Design the seal where a lift actuator leaves the deck of an outdoor robot. Two are used per robot, 60 a year.

Datum: the middle of the deck opening, which is 42 mm wide and 108 mm long, fore and aft.

- The actuator's barrel is 38 mm in diameter. It leans rearward, between 39° and 45° from upright as the arm moves.
- Its axis crosses the deck anywhere from 20 mm ahead of the datum to 20 mm behind it.
- The barrel is smooth for at least 120 mm beyond the deck, measured along it. It doesn't turn.
- A clamping plate, 70 by 152 mm with an opening 51 mm wide that runs from 58.5 mm ahead of the datum to 63 mm behind it, is held by four M4 screws at ±28 and ±68 mm. Spacers of 9 mm diameter on the screws hold it 1.6 mm above the deck.
- Rain, mud and sunlight.

The barrel swings 40 mm along the opening, so a rigid collar can't seal it. I make a leaning rubber funnel that is wide at the deck and tight on the barrel. EPDM stands weather and sunlight.

At the deck the funnel is 50 by 116 mm outside, which leaves the barrel room to swing. The wall is 2 mm at the sides and thins to about 1.5 mm at the front and rear by the deck, thin enough to follow. The flange, 62 by 131 mm with 20 mm corners, passes inside the four spacers. It is 2 mm thick and clamped to 1.6, a squeeze of a fifth. Its underside runs from 64 mm ahead of the datum to 67 mm behind it. The plate's opening ends 63 mm behind the datum, so a flange that ended at 64 there too would have only 1 mm gripped, and could leak or pull out. The longer rear gives 4 mm of grip and still clears the spacers by 1 mm.

The neck grips from 102 to 112 mm along the barrel, still on its smooth part. Its bore is 36.5 mm, so the 38 mm barrel stretches it by 4 per cent. In a funnel that tapers to its end, that isn't enough to hold it: fore and aft the bore is under 38 mm only over its last 3 to 4 mm, while the rear wall must stretch from 79 to 90 mm when the barrel rises to 39°, so the neck slips and can gape. So the last 10 mm of the neck run straight at that bore, and a stainless band clip, 9 mm wide, holds them on the barrel. Its screw lies on the barrel's underside, away from the arm. The rear wall below the clip then stretches from 69 to 81 mm, which EPDM bears easily.

The funnel narrows from the deck up and the neck's straight end is short, so it comes off its core. A two-part mould parts at the flange's underside.

CAD program (CadQuery, mm):

```python
"""Boot. The origin lies where the actuator's axis passes the deck, 6.6 mm behind the middle of the opening; z runs up along the actuator, 43 degrees rearward from upright."""

import cadquery as cq

X = cq.Vector(1, 0, 0)
Z = cq.Vector(0, 0, 1)
DECK_Z = 357
SHOULDER = cq.Vector(0, 485, 398)
ARM_LEAN = 26
LIFT_PIN = (52, 300)
LIFT_FOOT = cq.Vector(0, -117, 144)
BARREL_D = 38
BOOT_Y = 78

ARM = cq.Location(SHOULDER, X, ARM_LEAN)
LIFT_TOP = cq.Vector(*(ARM * cq.Location(cq.Vector(0, *LIFT_PIN))).toTuple()[0])
LIFT_WAY = (LIFT_TOP - LIFT_FOOT).normalized()
BOOT = cq.Plane(LIFT_FOOT + LIFT_WAY * ((DECK_Z - LIFT_FOOT.z) / LIFT_WAY.z), X, LIFT_WAY).location  # where the lift actuator passes the deck
BOOT_WALL = 2
BOOT_NECK = 112
BOOT_CUFF = 10  # the neck's straight end, for a band clip 9 wide
BOOT_BORE = BARREL_D - 1.5  # the neck is stretched over the actuator's barrel, where the band clip holds it


def rounded(width, height, radius):
    return cq.Sketch().rect(width, height).vertices().fillet(radius).reset()


def boot_body(wall, past):
    """The boot's outside, or with a wall its room; z runs along the actuator."""
    deck = BOOT.inverse * cq.Location(cq.Vector(0, BOOT_Y, DECK_Z - past))
    neck = BOOT_BORE + 2 * (BOOT_WALL - wall)
    foot = rounded(50 - 2 * wall, 116 - 2 * wall, 16 - wall)
    ring = rounded(neck, neck, neck / 2 - 0.5)
    return (
        cq.Workplane("XY")
        .placeSketch(
            foot.moved(deck),
            # the cuff runs straight between these
            ring.moved(cq.Location(cq.Vector(0, 0, BOOT_NECK - BOOT_CUFF))),
            ring.moved(cq.Location(cq.Vector(0, 0, BOOT_NECK + past))),
        )
        .loft(ruled=True)
    )


def boot_flange():
    deck = BOOT.inverse * cq.Location(cq.Vector(0, BOOT_Y + 1.5, DECK_Z))  # from 64 ahead of the opening's middle to 67 behind it
    face = rounded(62, 131, 20).faces().val().moved(deck)
    return cq.Workplane(obj=cq.Solid.extrudeLinear(face, Z * (BOOT_WALL / LIFT_WAY.z)))


result = boot_body(0, 0).union(boot_flange()).cut(boot_body(BOOT_WALL, 0.5))
```
